In the outlet valve of an oil pump a spring presses a ball onto its seat. This part supports the spring and ends the ball's lift. Datum: the floor of the blind valve bore, heights toward the seat.
- Bore: 5.8 mm for the first 1 mm, then 6.0 mm.
- Ball: 5 mm. When shut, its nearest point is 7.2 mm up. It may lift 1.5 mm.
- Spring: 3.9 mm outside, 3.3 mm inside. It touches the shut ball 7.8 mm up and must then be 6.8 mm long.
- Oil leaves sideways through a 3 mm hole centred 4 mm up; the way to it must stay open.
- Load: the spring, under 1 N, and the ball's light knocks.
- Loose in the bore, held down by the spring; mineral oil.
- 10,000 a year.

Both heights follow from the valve. The spring's foot must be 7.8 − 6.8 = 1 mm up, and the ball must stop at 7.2 − 1.5 = 5.7 mm. So the part is a head 1 mm thick with a stem 4.7 mm long.

The head is 4.4 mm across: wide enough to carry the 3.9 mm spring, and small enough to drop into the 5.8 mm end of the bore.

The stem is 3 mm thick and guides the spring from inside with 0.15 mm of play all round. It passes the side hole, but outside the spring a ring about 1 mm wide stays free for the oil. Its tip is chamfered 0.3 mm so that the spring slips on.

The loads are tiny, so free-cutting brass is enough. The part is turned stem outward and parted off behind the head in one set-up.

The model, in FreeCAD:

```python
"""Ball stop. Z = 0 is the spring's foot, 1 mm above the bore's floor; Z points toward the seat."""

from math import sqrt

import FreeCAD as App
import Part
from FreeCAD import Vector

BALL_D = 5
SEAT_D = 3.5
VALVE_LIFT = 1.5
VALVE_ROOM = 10.5  # from the spring's foot to the seat's edge
STEM_D, BALL_STOP_HEAD_D, BALL_STOP_HEAD_T = 3, 4.4, 1
BALL_OFF_SEAT = sqrt(BALL_D**2 - SEAT_D**2) / 2
STEM_L = VALVE_ROOM - BALL_OFF_SEAT - BALL_D / 2 - VALVE_LIFT


def valve_stem():
    """Guides the valve spring and ends the ball's lift."""
    stem = Part.makeCylinder(STEM_D / 2, STEM_L)
    top = [e for e in stem.Edges if e.BoundBox.ZMin > STEM_L - 0.01]
    return stem.makeChamfer(0.3, top)


head = Part.makeCylinder(
    BALL_STOP_HEAD_D / 2, BALL_STOP_HEAD_T, Vector(0, 0, -BALL_STOP_HEAD_T)
)

result = head.fuse(valve_stem()).removeSplitter()
Part.show(result)
```
